- Head of a replaceable 100 A fuse link to IEEE C37.42. It hangs the link in its tube and passes the current to the tube's brass top fitting.
- Datum: the seat, a flat face in a 22.5 mm recess, with an 11.6 mm hole in the middle. Four gas flutes, 7 mm wide, cross the seat. The standard asks for a 19 mm head.
- From above, a screwed cap presses on the head with a flat ring, 14 mm inside and 19 mm outside.
- Below hang two parallel wires, 3 mm apart on centres: silver, 1.5 mm thick, which melts on a fault, and stainless, 1 mm thick, which takes the pull. They start 9 mm below the seat.
- A fibre sheath, 8.2 mm inside and 10 mm outside, surrounds the wires. It starts 1 mm below the seat and must be held.
- The steady pull is at most 44 N.
- Outdoors in salt air; 50,000 a year.

A wide thin head on a slim shank is a natural cold-headed shape, and heading wastes far less copper than turning 19 mm bar. Soft copper also carries the current and closes round the wires when crimped. Tin plating protects the contact faces in salt air.

The head is 19 mm across and 2 mm thick. Between the hole and the flutes about 55 mm² of it bears on the seat: 100 / 55 = 1.8 A/mm².

The shank is 8 mm thick, which slips into the sheath with 0.1 mm a side for glue. At 14 mm long it overlaps the sheath by 13 mm.

Two holes are drilled 5 mm deep in its end, 1.6 mm for the silver and 1.1 mm for the stainless wire. Each has 0.1 mm of play, so the wires go in easily before crimping. About 1.6 to 2 mm of copper remains between the holes and round them to grip the wires. The edges are rounded to 0.5 mm.

The model, in CadQuery:

```python
"""Link button."""

import cadquery as cq

BUTTON_D = 19
BUTTON_T = 2
SHANK_D = 8
SHANK_L = 14
CRIMP_L = 5
ELEMENT_D = 1.5
STRAIN_D = 1
WIRE_OFFSET = 1.5
WIRE_PLAY = 0.1

LINK_WIRES = [(WIRE_OFFSET, ELEMENT_D), (-WIRE_OFFSET, STRAIN_D)]

part = (
    cq.Workplane("XY")
    .circle(BUTTON_D / 2)
    .extrude(BUTTON_T)
    .union(cq.Workplane("XY").circle(SHANK_D / 2).extrude(-SHANK_L))
    .edges("%CIRCLE")
    .fillet(0.5)
)
for y, d in LINK_WIRES:
    part = part.cut(
        cq.Workplane("XY", origin=(0, y, -SHANK_L))
        .circle((d + WIRE_PLAY) / 2)
        .extrude(CRIMP_L)
    )

result = part
```
